Frame round the top opening of a dredging robot's dry hull. It carries the lid's seal and two lifting eyes.

Datum: centre of the sealing face; X forward, Y left, Z up.
- Lid and gasket: 503 × 346, with 9 mm holes for M8 at X ±237.5, ±142.5, ±47.5 and Y ±159, ±79.5, 0, round the rim only (18).
- Hull side plates: inner faces at Y ±173, top edges at Z -7. The nose plate's top edge is at X 251.5, Z -7. The rear plate stands under the frame, X -241.5 to -236.5, with its top edge at Z -20.
- Must pass downward: a valve block, X -209.5 to 124.5, Y ±107; an electronics box, X 110.5 to 220.5, Y ±93.
- Lifting eyes: M10 × 17 shanks with 20 mm collars, entering from the rear at X -251.5, Y ±135, Z -10. Upright pull 1.5 kN each.
- Water at 2 bar presses the lid down with 35 kN. No leak path into the hull.
- 60 a year.

The electronics box sets the rim's width. It reaches X 220.5, so a 28 mm rim, with its inner edge at 223.5, leaves 3 mm. The opening is 447 × 290 with 12 mm corners.

S235 plate welds readily to the hull and is laser cut in one piece, which leaves no joint across the sealing face. It is 20 mm thick, because the eyes' 20 mm collars need a full seat on the rear edge.

Every thread is blind, so a screw can't open a way into the hull. The M8 threads are 12 deep and their drill points end about 3.5 mm above the underside. The M10 threads run 20 deep into the 28 mm rim and leave about 2.4 mm, so drilling depth must be watched. The screws stand 95 mm apart along the sides and 79.5 across the ends.

The part in build123d (millimetres):

```python
"""Lid flange."""

from build123d import *

SIDES = (-1, 1)  # right, left
PITCH = {3: 0.5, 4: 0.7, 5: 0.8, 6: 1, 8: 1.25, 10: 1.5, 12: 1.75, 14: 1.5, 16: 2, 72: 2}
LID_REAR = -2
LID_FRONT = 501
LID_HALF = 173
FLANGE_T = 20
FLANGE_W = 28
LID_SCREWS_ALONG, LID_SCREWS_ACROSS, LID_THREAD = 6, 5, 12
EYE_REAR_Y = 135
EYE_THREAD = 20


def tap_drill(d, pitch=None):
    return round(d - (pitch or PITCH[d]) + 0.001, 1)


def tapped(d, start, along, depth):
    """A blind thread, drilled two pitches deeper."""
    plane, core, floor = Plane(origin=start, z_dir=along), tap_drill(d) / 2, depth + 2 * PITCH[d]
    section = turned([(0, 0), (d / 2, 0), (d / 2, depth), (core, depth), (core, floor), (0, floor + 0.6 * core)])
    add(plane * Solid.revolve(section.face(), 360, Axis.Z), mode=Mode.SUBTRACT)


def chamfered(points):
    """A third number breaks that corner by so much."""
    out = []
    for before, corner, after in zip(points[-1:] + points[:-1], points, points[1:] + points[:1]):
        here = Vector(corner[:2])
        ends = [here + (Vector(n[:2]) - here).normalized() * corner[2] for n in (before, after)] if len(corner) > 2 else [here]
        out += [(p.X, p.Y) for p in ends]
    return out


def turned(points):
    """The half section of a round piece, as radius and height."""
    return Sketch([Face(Wire.make_polygon([(r, 0, z) for r, z in chamfered(points)]))])


LID_GRID = [(i, j) for i in range(LID_SCREWS_ALONG) for j in range(LID_SCREWS_ACROSS) if i in (0, LID_SCREWS_ALONG - 1) or j in (0, LID_SCREWS_ACROSS - 1)]
LID_L = LID_FRONT - LID_REAR
LID_HOLES = [((LID_L - FLANGE_W) * (i / (LID_SCREWS_ALONG - 1) - 0.5), (2 * LID_HALF - FLANGE_W) * (j / (LID_SCREWS_ACROSS - 1) - 0.5)) for i, j in LID_GRID]

with BuildPart() as flange:
    with BuildSketch():
        Rectangle(LID_L, 2 * LID_HALF)
        RectangleRounded(LID_L - 2 * FLANGE_W, 2 * (LID_HALF - FLANGE_W), 12, mode=Mode.SUBTRACT)
    extrude(amount=-FLANGE_T)
    for x, y in LID_HOLES:
        tapped(8, (x, y, 0), (0, 0, -1), LID_THREAD)
    for side in SIDES:
        tapped(10, (-LID_L / 2, side * EYE_REAR_Y, -FLANGE_T / 2), (1, 0, 0), EYE_THREAD)

result = flange.part
```
